By this crank a finger drives a music box, 22.5 mm above the table. Along its shaft from the middle of the worm, a stop post stands at −17.1 mm, two bearings of 2.6 mm bore have their outer faces at −12.4 and +15.4, and the case's outer face is at +21; the bearings stay open at the top until the crank, with its worm, is laid in, and the case's wall, 3.5 mm thick, then goes on over the knob and the bends by a 7.5 mm hole; the handle may reach +51 and must pass at least 8 mm above the table. The worm, 6 mm long with a 2.52 mm bore, slides on from the inner end and must not slip, a DIN 6799 clip for a 1.9 mm groove holds the shaft in, and the knob, 5.8 mm across and 8.2 mm long, spins on a 2.7 mm bore 6 mm long, with a recess 4.8 mm wide and 2.2 mm deep at its outer end. It must stand 15 N down or 30 N inward on the knob; 200,000 a year.

Bent wire makes shaft, arm and handle in one piece. I take 2.5 mm C45, unhardened so that it bends and heads, and nickel plate it. With 15 N at the knob's middle, 25.7 mm from the bearing, it sees 15 × 25.7 / 1.53 = 250 MPa; 30 N inward, on the 9.5 mm throw, gives 190 MPa.

The throw is 9.5 mm: the knob passes 22.5 − 9.5 − 2.9 = 10.1 mm above the table. The arm clears the case by 4.6 mm.

A straight knurl, 2.6 mm over its crests and 4 mm long, bites in the worm's bore, and a 0.3 mm chamfer leads the shaft in. The clip's groove lies just beyond the inner bearing, where bending is small.

Behind the knob the wire is pinched to 3.3 × 1.7 mm. Its end is spread to 3.4 mm inside the knob's recess. Both are wider than the bore, so the knob spins but stays on.

The model, in CadQuery:

```python
"""Crank."""

from math import radians, tan
import cadquery as cq

PLY = 3.5
CRANK_Z = 22.5
WIRE = 2.5
THROW = 9.5
BEND_R = 3
ARM_X = 38
KNOB_X = 48
KNOB_L = 8.2
KNOB_PLAY = 0.2
RECESS_L = 2.2
HEAD_D, HEAD_L = 3.4, 0.8
PINCH_W, PINCH_T, PINCH_L = 3.3, 1.7, 1.2
WIRE_CHAMFER = 0.3  # leads the shaft into the worm
KNURL_D, KNURL_L = 2.6, 4  # a straight knurl bites into the worm's bore; drawn as a band at its crests
CLIP_T = 0.5
GROOVE_D = 1.9
GROOVE_W = 0.55
DRUM_X = 11
DRAFT = 1
SHAFT_FLOAT = 0.15
STOP_X = -7.5
STOP_T = 3.4
INNER_X = 0.5
CRADLE_T = 4.4
POST_TAPER = (CRANK_Z - PLY - WIRE / 2) * tan(radians(DRAFT))
SHAFT_END = STOP_X + STOP_T / 2 - POST_TAPER + SHAFT_FLOAT - DRUM_X
CLIP_AT = INNER_X - CRADLE_T / 2 + POST_TAPER - SHAFT_FLOAT - CLIP_T - DRUM_X
ARM_AT, KNOB_AT = ARM_X - DRUM_X, KNOB_X - DRUM_X
HEAD_AT = KNOB_AT + KNOB_L - RECESS_L + KNOB_PLAY


def crank_wire(end):
    """The bent wire with its knurl and clip groove: the shaft along z, the arm along x."""
    path = (
        cq.Workplane("XZ")
        .moveTo(0, SHAFT_END)
        .lineTo(0, ARM_AT - BEND_R)
        .tangentArcPoint((BEND_R, ARM_AT), relative=False)
        .lineTo(THROW - BEND_R, ARM_AT)
        .tangentArcPoint((THROW, ARM_AT + BEND_R), relative=False)
        .lineTo(THROW, end)
    )
    knurl = cq.Workplane("XY").circle(KNURL_D / 2).extrude(KNURL_L / 2, both=True)
    groove = (
        cq.Workplane("XY", origin=(0, 0, CLIP_AT + CLIP_T / 2))
        .circle(WIRE)
        .circle(GROOVE_D / 2)
        .extrude(GROOVE_W / 2, both=True)
    )
    return (
        cq.Workplane("XY", origin=(0, 0, SHAFT_END))
        .circle(WIRE / 2)
        .sweep(path)
        .faces("<Z")
        .edges()
        .chamfer(WIRE_CHAMFER)
        .union(knurl)
        .cut(groove)
    )


# spread over the knob
head = (
    cq.Workplane("XY", origin=(THROW, 0, HEAD_AT))
    .circle(HEAD_D / 2)
    .extrude(HEAD_L)
    .faces(">Z")
    .edges()
    .fillet(HEAD_L / 2)
)

# pinched to two lugs behind the knob
pinch = cq.Workplane("XY", origin=(THROW, 0, KNOB_AT - KNOB_PLAY))
crank = (
    crank_wire(HEAD_AT)
    .union(head)
    .cut(pinch.circle(WIRE).extrude(-PINCH_L))
    .union(pinch.slot2D(PINCH_W, PINCH_T).extrude(-PINCH_L))
)

result = crank
```
